A cleanroom machine's end is closed by two lift-off panels, each a tray of 1.2 mm stainless steel 430, 596 mm wide and 927 mm high, that stands on two pins 2.5 mm tall and is held near its top by a magnet of 30 N. Each panel needs two pulls on its outer face, 790 mm above its lower edge and 178 mm to each side of its middle, by which one person in gloves first lifts it off the pins and then draws it away. The panel weighs 5.6 kg, so a single pull may have to lift 5.6 x 9.81 = 55 N, and breaking the magnet's hold takes 30 x 896 / 790 = 34 N at the height of the pulls; production is 240 pulls a year.

Two motions are asked for, up and then outward, so the pull has a face for each. It is an angle of 3 mm stainless steel 304, laser cut and bent once: a shelf stands 20 mm out from the panel, and a lip 22 mm high hangs from its front edge. Fingers enter from below, lift against the shelf and draw against the lip. There are 17 mm between the lip and the panel for gloved fingertips.

The pull is 100 mm wide, enough for four fingers. That width also spreads the load along a long weld, which matters more than the pull's own strength because the panel is only 1.2 mm thick. With 55 N on the shelf close behind the lip, the root sees 55 x 17 = 935 N mm, and 935 / 150 mm³ is about 6 MPa.

Welding leaves no screw heads or holes in the panel. The bend has an inside radius of 3 mm, equal to the sheet's thickness.

Gloved fingers enter round the lip's lower edge, where square corners and edges left sharp by the laser could cut a glove or a finger. The lip's two lower corners are therefore rounded to 5 mm in the blank, and every edge that a hand can reach is rounded to 0.5 mm, on both faces of the sheet. Only the edges that are welded to the panel stay square.

CAD program (build123d, mm):

```python
"""Panel pull. z = 0 is the panel's outer face, +z points out of it and +y up; y = 0 is the lip's mid-height, 790 above the panel's lower edge."""

from build123d import *

def span(size):
    return (-size / 2, size / 2) if isinstance(size, (int, float)) else tuple(sorted(size))


PLATE = 3


def raised(sketch, z, mode, plane):
    low, high = span(z)
    extrude(plane.offset(low) * sketch, amount=high - low, dir=plane.z_dir, mode=mode)


def slab(corners, z, mode=Mode.ADD, plane=Plane.XY, at=((0, 0),)):
    """An outline of corners (u, v) or (u, v, radius), extruded over z."""
    with BuildSketch() as shape:
        Polygon(*[c[:2] for c in corners], align=None)
        for u, v, radius in [c for c in corners if len(c) == 3 and c[2]]:
            fillet(shape.vertices().sort_by_distance((u, v, 0))[0], radius)
    with BuildSketch() as pattern:
        with Locations(*at):
            add(shape.sketch)
    raised(pattern.sketch, z, mode, plane)


def folded(path, t, z, plane=Plane.XY):
    """Sheet of thickness t to the left of a path, bent at an inside radius of t, and as wide as z."""
    points = [Vector(*p) for p in path]
    ways = [(b - a).normalized() for a, b in zip(points, points[1:])]
    near, far = [], []
    for p, before, after in zip(points, ways[:1] + ways, ways + ways[-1:]):
        turn = before.cross(after).Z
        q = p + Vector(0, 0, 1).cross(before + after) * (t / (1 + before.dot(after)))
        radii = (0, 0) if abs(turn) < 1e-6 else (2 * t, t) if turn > 0 else (t, 2 * t)
        near.append((p.X, p.Y, radii[0]))
        far.append((q.X, q.Y, radii[1]))
    slab(near + far[::-1], z, plane=plane)


with BuildPart() as part:
    folded([(11, 0), (11, 20), (-11, 20)], PLATE, 100, Plane.YZ)
    fillet(part.edges().filter_by(Axis.Z).group_by(Axis.Y)[0], 5)  # the lip's lower corners
    # the lip's two lower edges; the rounding follows them past the corners and along the ends to the panel
    fillet(part.edges().filter_by(Axis.X).group_by(Axis.Y)[0], 0.5)

result = part.part
```
